We need the runner for a 10 kW low-head water turbine with an upright shaft. Heights are from the shaft's shoulder, against which the runner's top rests.

- Flow is 0.28 m³/s downward at 1,500 r/min. The water arrives swirling clockwise, seen from above, with 75 N m to give up.
- The throat is bored to 251 mm. Tip clearance must be 0.3 to 0.8 mm.
- The fixed seal plate above is 110 mm across and ends at +3 mm. A spinner of the same diameter carries on below the runner.
- The shaft's seat is 27.98 mm, with a key 8 × 7 × 56 sunk 4 mm and centred at −37 mm. An M20 thread starts at −78 mm for a nut and a 37 mm washer.
- The face seal's bellows, 52 mm across, stands on the runner's top.
- Loads are 130 N m stalled and 3 kN downward. Runaway is 3,750 r/min.
- River water carries grit.
- 100 runners a year.

Speed and flow give the blade angles. With a 110 mm hub, to match its neighbours, the water passes 0.040 m² at 7 m/s. The blades move at 19.6 m/s at the tip and 8.6 m/s at the hub. Water that leaves without swirl then needs about 20° at the tip and 39° at the hub, so the four blades twist from about 20° to 40°.

That twist suits investment casting, in 304 stainless against rust. Seen from above the blades don't overlap, so the wax die can part along their edges. The tips are then turned to 250 mm, which leaves 0.5 mm to the throat.

The hub is 76 mm high and hollow from below, which saves about 1.8 kg and avoids a thick lump that would freeze late. A 14 mm web at the top joins its wall to the boss and gives the bellows a flat seat.

At 130 N m the key presses on the bore with 9,300 / (48 × 3) = 65 MPa. Blade roots have 4 mm fillets.

CAD program (CadQuery, mm):

```python
"""Runner. Z = 0 is the hub's lower end and Z points up, so the shaft's shoulder is at Z = 76.
RUNNER_Z and RUNNER_TOP are heights in the whole turbine; only their difference counts here."""

import math
import cadquery as cq

CAST_FILLET, DRAFT = 3, 2
RUNNER_Z, RUNNER_TOP, RUNNER_D, HUB_D, RUNNER_BORE, BLADES = 164, 240, 250, 110, 28, 4
HUB_WALL, HUB_BOSS_D, HUB_WEB, BLADE_TAIL, BLADE_FILLET = 10, 52, 14, 2.4, 4
BLADE_SECTIONS = [(42, 72, 49, 12, 4.5), (70, 96, 33, 9.5, 3), (100, 125, 24, 7.5, 2), (130, 156, 19, 5.5, 1.5)]  # radius, chord, angle, thickness, camber
RUNNER_KEY = (8, 7, 56, 4)


def lean(height):
    """What a cast wall of that height gains by its draft."""
    return round(height * math.tan(math.radians(DRAFT)), 1)


def center_arc(x, radius, start, size):
    """An arc about (x, 0), counterclockwise from the start angle."""
    return cq.Edge.makeCircle(radius, cq.Vector(x, 0, 0), cq.Vector(0, 0, 1), start, start + size)


def side(start, y, end):
    """A side of the blade, from the end of one arc through (0, y) to the start of the next."""
    return cq.Edge.makeSpline(
        [start.positionAt(1), cq.Vector(0, y, 0), end.positionAt(0)],
        tangents=[start.tangentAt(1), end.tangentAt(0)],
    )


def blade_foil(plane, chord, thickness, camber):
    """A runner blade's section along X: a round nose at -X and a round tail, with the two sides tangent to both."""
    nose, tail = 0.3 * thickness, BLADE_TAIL / 2
    rise, wedge = math.degrees(math.atan(4 * camber / chord)), math.degrees(math.atan(2 * (thickness - nose - tail) / chord))
    front = center_arc(nose - chord / 2, nose, 90 + rise + wedge, 180 - 2 * wedge)
    rear = center_arc(chord / 2 - tail, tail, wedge - rise - 90, 180 - 2 * wedge)
    upper = side(rear, camber + thickness / 2, front)
    lower = side(front, camber - thickness / 2, rear)
    return cq.Wire.combine([front, rear, upper, lower])[0].moved(cq.Location(plane))


def keyway_top(key, d):
    return d / 2 - key[3] + key[1] + 0.3


def blade_planes():
    """Where the sections of the blade on +X lie, with their sizes."""
    return [
        (
            cq.Plane(
                origin=(r, 0, (RUNNER_TOP - RUNNER_Z) / 2 + 1),
                xDir=(0, math.cos(math.radians(angle)), -math.sin(math.radians(angle))),
                normal=(-1, 0, 0),
            ),
            (chord, t, camber),
        )
        for r, chord, angle, t, camber in BLADE_SECTIONS
    ]


def bladed_hub(height):
    """The solid hub, with its blades at their cast length."""
    blade = cq.Workplane(obj=cq.Solid.makeLoft([blade_foil(plane, *sizes) for plane, sizes in blade_planes()]))
    hub = cq.Workplane("XY").circle(HUB_D / 2).extrude(height).rotate((0, 0, 0), (0, 0, 1), 180 / BLADES)
    for i in range(BLADES):
        hub = hub.union(blade.rotate((0, 0, 0), (0, 0, 1), i * 360 / BLADES))

    def at_root(edge):
        middle = edge.positionAt(0.5)
        return edge.geomType() == "BSPLINE" and abs(math.hypot(middle.x, middle.y) - HUB_D / 2) < 0.01

    return hub.edges().filter(at_root).fillet(BLADE_FILLET)


def hub_pocket():
    """The ring that is cored out of the hub from below."""
    roof, inner, outer = RUNNER_TOP - RUNNER_Z - HUB_WEB, HUB_BOSS_D / 2, HUB_D / 2 - HUB_WALL
    return (
        cq.Workplane("XZ")
        .polyline([(inner, 0), (outer, 0), (outer - lean(roof), roof), (inner + lean(roof), roof)])
        .close()
        .revolve(360, (0, 0), (0, 1))
        .faces(">Z")
        .edges()
        .fillet(CAST_FILLET)
    )


height, bore = RUNNER_TOP - RUNNER_Z, RUNNER_BORE / 2
envelope = cq.Workplane("XY").circle(RUNNER_D / 2).extrude(height).rotate((0, 0, 0), (0, 0, 1), 180 / BLADES)
bore_cutter = (
    cq.Workplane("XZ")
    .polyline([(0, 0), (bore + 0.5, 0), (bore, 0.5), (bore, height - 0.5), (bore + 0.5, height), (0, height)])
    .close()
    .revolve(360, (0, 0), (0, 1))
)
# A broached keyway up from Z = 0.
keyway = cq.Workplane("XY").box(keyway_top(RUNNER_KEY, RUNNER_BORE), RUNNER_KEY[0], height, centered=(False, True, False))

result = bladed_hub(height).intersect(envelope).cut(hub_pocket()).cut(bore_cutter).cut(keyway)
```
